- Needed: 30,000 a year of the conductor that feeds one phase, 25 A from one end, to five motor starters.
- Measure from x 0 at the middle pin, y 0 in the middle of its slot (rearward positive) and z 0 at the foot of the insulating housing; mm.
- The slot is 1.6 wide at its guides, with its floor at z 1.0.
- Housing ribs end at z 7.2, 2.5 to each side of every pin and 0.62 wide. They must bear on the conductor when the bar is pulled out.
- Sleeves at 22.5 pitch hold the five legs at y 0.85, up to z 28.8.
- Screw clamps take blades 2.6 × 1.2 with their middle at y 1.9 and tips at z 38.5.
- Other phases cross above at z 13.6; keep 5.8 of air.
- Worst load: 50 N along one pin whose screw was left tight.

One strip thickness, 1.2 mm, serves blade, leg and spine, so a progressive die makes the comb in one piece from copper ETP.

The spine is 6 mm high on edge, from z 1.2 to 7.2. That gives 7.2 mm² for 25 A, 0.2 play over the floor, contact with the ribs and 6.4 mm of air below the crossing phases. It runs 2.2 mm past the end legs, to 48.5 from the middle, because the outermost ribs stand at 47.5.

The legs need to move only 0.85 rearward. Two square bends at 1.0 inside radius would take 3.2 mm, so the leg slants through two 30° bends instead. A second step of 1.05, at the sleeve's mouth, brings the blade to its clamp.

With 50 N on one pin, bending is at most 50 × 1.9 / 0.624 = 152 MPa and tension adds 16. The strip yields at 250.

The model, in CadQuery:

```python
"""Comb L2."""

from math import radians, tan
import cadquery as cq

STARTERS = 5
STARTER_PITCH = 22.5
PIN_W = 2.6
PIN_H = 9.7
STRIP = 1.2
HEIGHT = 15.8
SLEEVE_H = 13
FLOOR = 1.0
PLAY = 0.2  # beside and under the spine
SPINE_H = 6  # 7.2 mm2 for 25 A
CORNER_R = 0.6
SLOT_Y = 3  # middle of the comb's slot, behind the middle of the body
LEG_Y = 3.85  # middle of the legs, behind the middle of the body
JOG = 1.05  # the S-bend's step to the rear
JOG_ANGLE = 45
JOG_SUNK = 0.2  # its lower knee lies inside the sleeve
BEND_R = 1.0  # the S-bend's creases take the strip's least radius
SLEEVE_TOP = HEIGHT + SLEEVE_H
TIP_Z = SLEEVE_TOP + PIN_H
FOOT_Z = FLOOR + PLAY  # the spine stays free of the floor, so welding the housing shut puts no force on the copper
SEAT_Z = FOOT_Z + SPINE_H  # the spine meets the housing's ribs here
SPINE_L = (STARTERS - 1) * STARTER_PITCH + PIN_W
GROUPS = [(k - (STARTERS - 1) / 2) * STARTER_PITCH for k in range(STARTERS)]
CRANK_ANGLE, CRANK_Z = 30, 9.8
OVERHANG = 2.2


def lean(height, angle):
    return height * tan(radians(angle))


def knees():
    """Corners (y, z) of the comb's middle line, from the foot of the spine to the tips."""
    reach = LEG_Y - SLOT_Y
    jog_z = SLEEVE_TOP - JOG_SUNK
    return [(0, FOOT_Z), (0, CRANK_Z - lean(reach, 90 - CRANK_ANGLE)), (reach, CRANK_Z), (reach, jog_z),
            (reach + JOG, jog_z + lean(JOG, 90 - JOG_ANGLE)), (reach + JOG, TIP_Z)]


def leg():
    """One leg with its pin."""
    # The bent strip, seen from the end
    half = STRIP / 2
    turns = [0, CRANK_ANGLE, CRANK_ANGLE, JOG_ANGLE, JOG_ANGLE, 0]
    rear = [(y + half, z - lean(half, turn / 2)) for (y, z), turn in zip(knees(), turns)]
    front = [(y - half, z + lean(half, turn / 2)) for (y, z), turn in zip(knees(), turns)]
    inner = [rear[1], front[2], rear[3], front[4]]
    outer = [front[1], rear[2], front[3], rear[4]]

    def creases(points):
        return lambda edge: any((edge.Center() - cq.Vector(0, y, z)).Length < 1e-3 for y, z in points)

    return (
        cq.Workplane("YZ")
        .polyline(rear + front[::-1]).close()
        .extrude(PIN_W / 2, both=True)
        .edges("|X").filter(creases(inner)).fillet(BEND_R)
        .edges("|X").filter(creases(outer)).fillet(BEND_R + STRIP)
    )


one_leg = leg()
comb = (
    cq.Workplane("XY", origin=(0, 0, FOOT_Z + SPINE_H / 2))
    .box(SPINE_L + 2 * OVERHANG, STRIP, SPINE_H)
)
for x in GROUPS:
    comb = comb.union(one_leg.translate((x, 0, 0)))

result = (
    comb.edges("|Y")
    .filter(lambda edge: FOOT_Z + PLAY < edge.Center().z < SEAT_Z + PLAY)
    .fillet(CORNER_R)
)
```
